The input gear of a planetary stage drives three planets at once and hangs from a hollow shaft above. Heights run up from the lower face of the teeth.

1. Planets: 54 teeth, module 1.5, 20° pressure angle, 20 mm wide, centres 54 mm from the axis.
2. The hollow shaft ends at 37 mm. It has a 25 mm bore, 23 mm deep, in a 50 mm outside diameter.
3. A carrier turns at another speed 1 mm below the teeth.
4. Torque: 22 N m continuous and 64 N m peak, both ways, at up to 3,000 rpm.
5. Play matters, because the drive positions a robot: 0.01 mm off each flank.
6. Grease lubrication; 200 a year.

The centre distance leaves no choice of tooth count: 2 × 54 / 1.5 − 54 = 18 teeth. At peak each mesh carries 64 / 0.0135 / 3 = 1.58 kN. Over 20 mm of width, with a form factor of 0.31, that is about 170 MPa at the tooth root.

Gear and shank are one piece, 60 mm long. The upper 23 mm are ground to 25.04 mm and pressed into the shaft. By the fit's pressure this holds roughly 340 N m at a friction of 0.12, so a key isn't needed.

Between teeth and shank the neck is 22 mm thick, thinner than the tooth roots, so the hob can run out without touching the shank. It sees 31 MPa in torsion at peak.

I use quenched and tempered 42CrMo4, hob the teeth to size on the ground shank, then have them plasma nitrided. That hardens the flanks with no quench to distort them, which keeps the small play without tooth grinding.

CAD program (CadQuery, mm):

```python
"""Sun gear."""

import math
import cadquery as cq


def polar(r, angle):
    return r * math.cos(math.radians(angle)), r * math.sin(math.radians(angle))


PRESSURE_ANGLE = 20
GEAR_MODULE = 1.5
SUN_TEETH = 18
GEAR_W = 20
GEAR_BACKLASH = 0.01
SUN_NECK, SUN_SHANK_Z, SUN_L, SUN_BORE = 22, 37, 60, 25
SUN_SHANK = SUN_BORE + 0.04
SUN_TIP = GEAR_MODULE * (SUN_TEETH + 2)


def tooth_flank(module, teeth, thinner, tip=1.0, root=1.25, steps=5):
    """Radius and half angle of an involute tooth, from root to tip."""
    r = module * teeth / 2
    pressure = math.radians(PRESSURE_ANGLE)
    base, low, high = r * math.cos(pressure), r - root * module, r + tip * module
    at_base = math.pi / (2 * teeth) - thinner / r + math.tan(pressure) - pressure
    rolls = [math.sqrt(max((v / base) ** 2 - 1, 0)) for v in (low, high)]
    rolls = [rolls[0] + (rolls[1] - rolls[0]) * k / steps for k in range(steps + 1)]
    return low, [(base * math.hypot(1, t), math.degrees(at_base - t + math.atan(t))) for t in rolls]


def gear_profile(module, teeth, backlash):
    low, flank = tooth_flank(module, teeth, backlash)
    step, (first, wide), (high, land) = 360 / teeth, flank[0], flank[-1]
    fillet = math.degrees(0.37 * module / low)  # what the hob leaves under the base circle
    root = [(low + up * module, wide + share * fillet) for up, share in ((0, 1), (0.05, 0.62), (0.17, 0.28))] + [(first, wide)]

    profile = cq.Workplane("XY").moveTo(*polar(low, -wide - fillet))
    for a in (k * step for k in range(teeth)):
        profile = (
            profile
            .spline([polar(r, a - half) for r, half in root[1:]], includeCurrent=True)
            .spline([polar(r, a - half) for r, half in flank[1:]], includeCurrent=True)
            .threePointArc(polar(high, a), polar(high, a + land))
            .spline([polar(r, a + half) for r, half in flank[-2::-1]], includeCurrent=True)
            .spline([polar(r, a + half) for r, half in root[-2::-1]], includeCurrent=True)
            .threePointArc(polar(low, a + step / 2), polar(low, a + step - wide - fillet))
        )
    return profile.close()


blank = cq.Workplane("XY").circle(SUN_TIP / 2 + 0.01).extrude(GEAR_W).faces("<Z").chamfer(1)
gear = gear_profile(GEAR_MODULE, SUN_TEETH, GEAR_BACKLASH).extrude(GEAR_W).intersect(blank)

neck = cq.Workplane("XY", origin=(0, 0, GEAR_W)).circle(SUN_NECK / 2).extrude(SUN_SHANK_Z - GEAR_W)
shank = (
    cq.Workplane("XY", origin=(0, 0, SUN_SHANK_Z))
    .circle(SUN_SHANK / 2)
    .extrude(SUN_L - SUN_SHANK_Z)
    .faces(">Z")
    .chamfer(0.6)
)

result = gear.union(neck).union(shank)
```
